The arm of a pipe robot is rolled by a pinion on a long shaft. Where this shaft leaves the hull's front wall it needs a bearing.

- Datum: the wall's front face. The wall is 8.8 thick, with a 16 mm bore.
- Shaft journal: 11.92 mm, steel, case-hardened and ground.
- The pinion, 19 over its teeth, sits in front; its rear face is 4.7 ahead of the wall, in a pocket of 22 mm diameter.
- Load: about 1.8 kN radially, from 12 N·m on the pinion.
- Speed: about 8 rpm, in both directions, greased and inside the sealed hull.
- Sixty a year.

At 8 rpm a plain bush is enough. Phosphor bronze runs well on the hardened journal.

The wall alone offers 8.8 mm of length. A flange 4.2 thick and 18 across extends the bearing toward the pinion, where the load is, and stops the bush against the wall. The full bore is then 12.8 long: 1,800 / (12 × 12.8) = 12 MPa. The flange ends 0.5 short of the pinion, so the teeth do not rub on it.

The body is 16.04 for a press fit. Pressing closes the 12 mm bore by about 0.03, which leaves 0.05 of play on the journal. Outside and bore are turned in one chucking, so they run true to each other.

The model, in CadQuery:

```python
"""Pinion bush."""

import cadquery as cq

# Corners (radius, z) of a turned piece.
half_section = [
    (6.4, -4.2),
    (9, -4.2),
    (9, 0),
    (8.02, 0),
    (8.02, 8.2),
    (7.6, 9),
    (6, 9),
    (6, -3.8),
]

bush = cq.Workplane("XZ").polyline(half_section).close().revolve(360, (0, 0), (0, 1))

result = bush
```
